We need the small gear for a brushed motor in a model car. It meshes with a 64-tooth acetal gear of module 0.6, 20° pressure angle, on 24.3 mm centres.

Distances are from the motor's face. The motor's boss stands out 3.5 mm. The shaft is 3.175 mm in diameter, ends at 15.5 mm, and has a flat 0.3 mm deep from 4 mm outward. The big gear's teeth lie between 9 and 15 mm. The motor mount, a plate 6 mm thick with a 13.1 mm hole, is slipped on over the finished pinion.

The motor stalls at 0.2 N m and runs up to 20,000 rpm, reversing. The gears are lightly greased. The pinion must come off for replacement without a puller. Annual need: 12.

On 24.3 mm centres the pinion gets 81 - 64 = 17 teeth. Its tip diameter is 11.4 mm, so the mount's 13.1 mm hole passes over it.

Brass machines cleanly, runs well against acetal, and carries the 39 N tooth force easily. I turn the blank and hob the teeth.

The teeth run from 8.7 to 15.5 mm and so overlap the big gear at both sides. Behind them is a plain hub, 8.4 mm across. That is just under the 8.7 mm root diameter, so the hob runs out freely over it. The hub starts at 4 mm, clear of the motor's boss by 0.5 mm.

The bore is 3.2 mm, a close slide on the shaft. An M2.5 set screw at 6.3 mm bears on the flat; the hub gives it 2.6 mm of thread. The mount covers part of this screw, so the motor comes off its mount first; then the screw is loosened and the pinion pulls off by hand.

The model, in FreeCAD:

```python
"""Motor pinion."""

import math
import FreeCAD as App
import Part
from FreeCAD import Vector

SPUR_MODULE = 0.6
PINION_TEETH = 17
SPUR_BACKLASH = 0.06
PRESSURE_ANGLE = 20
SET_SCREW = (2.5, 3)
MOTOR_SHAFT = (3.175, 15.5)
PINION_SPAN, PINION_HUB_D, PINION_SCREW_AT = (4, 8.7, 15.5), 8.4, 6.3  # from the motor's face


def rod(a, b, d):
    """A cylinder from a to b."""
    a, b = Vector(*a), Vector(*b)
    return Part.makeCylinder(d / 2, (b - a).Length, a, b - a)


def polar(radius, degrees, z):
    return Vector(radius * math.cos(math.radians(degrees)), radius * math.sin(math.radians(degrees)), z)


def involute(base, radius):
    angle = math.acos(min(base / radius, 1))
    return math.tan(angle) - angle


def spur_outline(teeth, z):
    """Involute teeth, the first on +x."""
    pitch = SPUR_MODULE * teeth / 2
    base, root, tip = pitch * math.cos(math.radians(PRESSURE_ANGLE)), pitch - 1.25 * SPUR_MODULE, pitch + SPUR_MODULE
    half = lambda r: math.degrees((math.pi * SPUR_MODULE / 2 - SPUR_BACKLASH) / (2 * pitch) + involute(base, pitch) - involute(base, r))
    flank = (max(base, root), (max(base, root) + tip) / 2, tip)
    step = 360 / teeth
    edges = []
    for k in range(teeth):
        mid = step * k
        rise = [polar(r, mid - half(r), z) for r in flank]
        fall = [polar(r, mid + half(r), z) for r in reversed(flank)]
        root_in, root_out = polar(root, mid - half(root), z), polar(root, mid + half(root), z)
        if base > root:
            edges.append(Part.LineSegment(root_in, rise[0]).toShape())
        edges.append(Part.Arc(*rise).toShape())
        edges.append(Part.LineSegment(rise[-1], fall[0]).toShape())
        edges.append(Part.Arc(*fall).toShape())
        if base > root:
            edges.append(Part.LineSegment(fall[-1], root_out).toShape())
        edges.append(Part.LineSegment(root_out, polar(root, mid + step - half(root), z)).toShape())
    return Part.Face(Part.Wire(edges))


start, teeth, end = PINION_SPAN
part = rod((0, 0, start), (0, 0, teeth), PINION_HUB_D)
part = part.fuse(spur_outline(PINION_TEETH, teeth).extrude(Vector(0, 0, end - teeth))).removeSplitter()
part = part.cut(rod((0, 0, start), (0, 0, end), MOTOR_SHAFT[0] + 0.025))
part = part.cut(rod((0, 0, PINION_SCREW_AT), (PINION_HUB_D, 0, PINION_SCREW_AT), SET_SCREW[0]))

result = part.removeSplitter()
Part.show(result)
```
